This part closes a light-tight chamber from the inside of a small flap door. The mouth is 104.5 x 35 mm, in a frame with a rebate 2.5 wide and 2.5 deep around it; the door's back must stay clear of the frame's face. Two aluminium runners, 5.4 and 10 wide, push the door open with about 6 N plus friction and then slide along this part, thousands of times. From the mouth's centre, the door has screw bosses for 2.9 mm screws at 29 to each side and 3.5 up, and an open pocket with a 6 mm magnet at 46.8 right and 18.5 up, which has to be kept in. We need 600 a year.

The runners slide on it dry, so it is acetal, which has low friction against aluminium and doesn't need paint. It must be black acetal, as the natural white is translucent and would let light into the chamber. It is a flat plate, laser-cut, as nothing in the job asks for a third dimension or a mould.

The outline is 107.5 x 38, with corners of radius 3. It overlaps the mouth by 1.5 mm all round, so light has to turn two corners, and leaves 1 mm to the rebate's walls for play in the hinge. At 3 mm thick it stands 0.5 mm out of the 2.5 mm rebate. The liner therefore lands on its seat before the door can touch the frame.

Two 3.2 holes take the screws. The top edge, 19 above centre, covers more than half of the magnet, so the magnet can't fall out.

The part in FreeCAD (millimetres):

```python
"""Door liner, drawn where it sits in the product with the door shut.

The mouth's centre is at x = -36.75, z = 153.5; x points right, z up and y into the chamber.
"""

import FreeCAD as App
import Part
from FreeCAD import Vector

Y = Vector(0, 1, 0)


def grid(xs, ys, zs):
    return [Vector(x, y, z) for x in xs for y in ys for z in zs]


def pair(middle, span):
    return middle - span / 2, middle + span / 2


REVEAL_Y = -15
MOUTH_X = (-89, 15.5)
MOUTH_Z = (136, 171)
SEAL_Y = -12
HINGE = Vector(-36.75, -22, 127)
LINER_T = 3
LINER_LAP = 1.5
LINER_SCREWS = grid(pair(HINGE.x, 58), (REVEAL_Y,), (157,))


def holes(shape, points, way, d, depth):
    return shape.cut([Part.makeCylinder(d / 2, depth, p, way) for p in points])


(x0, x1), (z0, z1) = [(low - LINER_LAP, high + LINER_LAP) for low, high in (MOUTH_X, MOUTH_Z)]
liner = Part.makeBox(x1 - x0, LINER_T, z1 - z0, Vector(x0, SEAL_Y - LINER_T, z0))
corners = [e for e in liner.Edges if abs(e.Length - LINER_T) < 1e-6]
liner = liner.makeFillet(3, corners)
liner = holes(liner, LINER_SCREWS, Y, 3.2, LINER_T)

result = liner
Part.show(result)
```
